A trolley's caster axle rocks 8° each way on this pin. Distances z run rearward from the axis of the axle's crossbar.

Neighbours:
- Crossbar: aluminium tube, 22 mm outside, at z 0, across the pin. The pin is fixed to it for good.
- Front plastic bush: bore 20 mm, z 22 to 33.5, its front edge rounded 1.3 mm inside.
- Rear plastic bush: bore 14 mm, z 76 to 84.
- Behind it, a 2 mm washer with an 8.4 mm bore and an M8 lock nut keep the axle in place, and tow it.
- A 6 mm aluminium stop plate must be weldable round the pin at z 12.5 to 18.5. At each end of the rock it meets a fixed stop, 29 mm below the pin's axis.

Worst blow, on one caster 173 mm to the side: 500 N upward, 28 mm ahead of the crossbar, with 500 N forward, 117 mm below it. The towing pull is also up to 500 N.

It works in mud and water. Yearly need: 3,000.

The blow bends the pin most where it enters the front bush. 500 N × 167 mm upright and 500 N × 173 mm sideways give 84 and 87 N m. The upward blow also rocks the axle onto its stop, which pushes back with 500 N × 173 / 29 = 3.0 kN, 6.5 mm ahead of the bush, and adds 19 N m sideways. Together that makes 135 N m. A 20 mm journal has 780 mm³, so it sees 173 MPa. That suits 6061-T6, with 240 MPa at yield, which also welds to the crossbar.

Welding softens the pin as far as the front bush, to about 115 MPa at yield, which is too weak. So crossbar and stop plate are of 6061 too, and the welded axle is solution-treated, trued and aged to T6 before it is painted.

Ahead of the bush the pin steps up to a 25 mm stub. It is notched to sit on the 22 mm tube and gives a long weld, with room for the stop plate. A 1 mm fillet eases the step.

Behind the front bush the moment falls, so the pin tapers to 14 mm at the rear one.

The shoulder behind the rear bush stands at z 84.2. The nut clamps the washer on it, 0.2 mm clear of the bush, so the axle still rocks freely. Towing puts 14 MPa in the M8 thread, and 17 MPa in the 6.2 mm neck before it. Journals and thread are turned in one chucking.

The part in FreeCAD (millimetres):

```python
"""Rocker pin. Z points rearward from the crossbar's axis."""

import math

import FreeCAD as App
import Part
from FreeCAD import Vector

FRAME_TUBE = (22, 3)
ROCKER_FROM = 585
ROCKER_TO = 644.5
CROSSBAR_Y = 668
FRONT_BUSH, REAR_BUSH = (20, 23, 11.5, 30, 1.5), (14, 16, 8, 22, 1)  # bore, outside, length, and the flange's diameter and thickness
STUB_D, STUB_FROM, STUB_FILLET, JOURNAL_THREAD = 25, 3, 1, 13
STUB_END, JOURNAL_END = CROSSBAR_Y - ROCKER_TO - FRONT_BUSH[4] - 0.2, CROSSBAR_Y - ROCKER_FROM + REAR_BUSH[4] + 0.2


def polyline(points):
    """Edges through points (radius, z) in the XZ plane."""
    return Part.makePolygon([Vector(r, 0, z) for r, z in points]).Edges


def rocker_pin_section():
    """Thick where the casters' blows bend it most, and tapering to the rear bush."""
    front, rear, end = FRONT_BUSH[0] / 2 - 0.02, REAR_BUSH[0] / 2 - 0.02, JOURNAL_END + JOURNAL_THREAD
    fillet_start = (front + STUB_FILLET, STUB_END)
    fillet_end = (front, STUB_END + STUB_FILLET)
    sag = STUB_FILLET * (1 - math.sqrt(0.5))

    stub = polyline([(0, STUB_FROM), (STUB_D / 2, STUB_FROM), (STUB_D / 2, STUB_END), fillet_start])
    fillet = Part.Arc(Vector(fillet_start[0], 0, fillet_start[1]),
                      Vector(front + sag, 0, STUB_END + sag),
                      Vector(fillet_end[0], 0, fillet_end[1])).toShape()
    journal = polyline([fillet_end, (front, STUB_END + FRONT_BUSH[2] + 3), (rear, JOURNAL_END - REAR_BUSH[2] - 3),
                        (rear, JOURNAL_END - 0.4), (rear - 0.4, JOURNAL_END), (3.1, JOURNAL_END), (3.1, JOURNAL_END + 2),
                        (4, JOURNAL_END + 2), (4, end - 0.8), (3.2, end), (0.8, end), (0, end - 1.4), (0, STUB_FROM)])
    return Part.Face(Part.Wire(stub + [fillet] + journal))


pin = rocker_pin_section().revolve(Vector(0, 0, 0), Vector(0, 0, 1), 360)
crossbar = Part.makeCylinder(FRAME_TUBE[0] / 2, 2 * STUB_D, Vector(-STUB_D, 0, 0), Vector(1, 0, 0))
pin = pin.cut(crossbar)  # notched to sit on the crossbar, and welded all round

result = pin
Part.show(result)
```
